Needed: 3,000 a year of the hub that joins a microscope's right coarse knob to its shaft and carries the fine-focus gears. Depths run inward from the face that the knob sits on.
- Shaft: 5 mm, knurled, ends at depth 0. Torque 340 N mm.
- Knob: three M2.5 screws on 11 mm radius at -42, 30 and 102 degrees; its skirt is 47.5 mm inside.
- Two gear spindles on 12.45 mm radius: 2.4 mm acetal at 240 degrees, 2.96 mm steel at 180 degrees. The steel journal is 4.2 mm long and needs about 0.2 mm end float. Both spindles have outer bearings in the knob, 7.1 mm outside the face.
- The steel spindle's 4.4 mm pinion drives a 21.7 mm wheel on the main axis, at depth 4.2 to 6.8; tooth force 30 N at most.
- A brake washer, 39.2 x 46.6 mm, presses with 50 N at depth 8.5.

This hub is a cup turned from brass, which makes a good plain bearing for steel and acetal and cuts cleanly for the reamed holes.

The web is 4 mm thick, so the 4.2 mm journal keeps its 0.2 mm of float. The pinion overhangs the web, and its 30 N grows to 30 x (7.1 + 5.5) / (7.1 + 2) = 42 N at the hole: 42 / (3 x 4) = 3.5 MPa, light for brass. The spindle holes are reamed 2.5 and 3 mm.

The cavity is 39 mm across and 4.5 mm deep. It clears the pinion, which reaches 12.45 + 2.19 = 14.6 mm from the axis, and leaves a rim out to 47.3 mm that backs the brake washer. The same 47.3 mm centres the knob's skirt with 0.1 mm a side.

The bore is 4.97 mm, pressed over the shaft's knurl, which has to pass 340 / 2.5 = 136 N at its surface.

The part in FreeCAD (millimetres):

```python
"""Gear carrier. The face that the knob sits on is at z = 20.5 and z runs outward, so a depth is 20.5 - z."""

from math import cos, radians, sin

import FreeCAD as App
import Part
from FreeCAD import Vector

PRESS = 0.03  # metal in metal
DOWN = Vector(0, 0, -1)
FINE_MODULE = 0.3
SMALL = 12
LARGE = 71
CLUSTER_R, CLUSTER_ANGLES = FINE_MODULE * (SMALL + LARGE) / 2, (240, 180)
COARSE_SHAFT_D = 5
RING_FACE = 9
HUB_BACK = 16.5
HUB_FACE = 20.5
HUB_D = 47.3
FRICTION_T = 0.8
FOCUS_WASHER_H = 2.2
KNOB_SCREW_R = 11
KNOB_SCREW_ANGLES = (-42, 30, 102)


def polar(r, angle, z=0):
    return Vector(r * cos(radians(angle)), r * sin(radians(angle)), z)


def hole(at, along, d, depth):
    return Part.makeCylinder(d / 2, depth + 1, at - along, along)


KNOB_TAPS = [hole(polar(KNOB_SCREW_R, a, HUB_FACE), DOWN, 2.5, 5) for a in KNOB_SCREW_ANGLES]
GEAR_CARRIER_HOLES = KNOB_TAPS + [hole(polar(CLUSTER_R, a, HUB_FACE), DOWN, d, 5) for a, d in zip(CLUSTER_ANGLES, (2.5, 3))]

rim = RING_FACE + FRICTION_T + FOCUS_WASHER_H
edge = 0.3
outer_r = HUB_D / 2
recess_r = 39 / 2
bore_r = (COARSE_SHAFT_D - PRESS) / 2

# (r, z) corners of the section, with the square outer corners broken
corners = [
    (outer_r - edge, rim),
    (outer_r, rim + edge),
    (outer_r, HUB_FACE - edge),
    (outer_r - edge, HUB_FACE),
    (bore_r + edge, HUB_FACE),
    (bore_r, HUB_FACE - edge),
    (bore_r, HUB_BACK),
    (recess_r, HUB_BACK),
    (recess_r, rim + edge),
    (recess_r + edge, rim),
]
section = Part.Face(Part.makePolygon([Vector(r, 0, z) for r, z in corners + corners[:1]]))
carrier = section.revolve(Vector(0, 0, 0), Vector(0, 0, 1), 360)
carrier = carrier.cut(GEAR_CARRIER_HOLES)

result = carrier
Part.show(result)
```
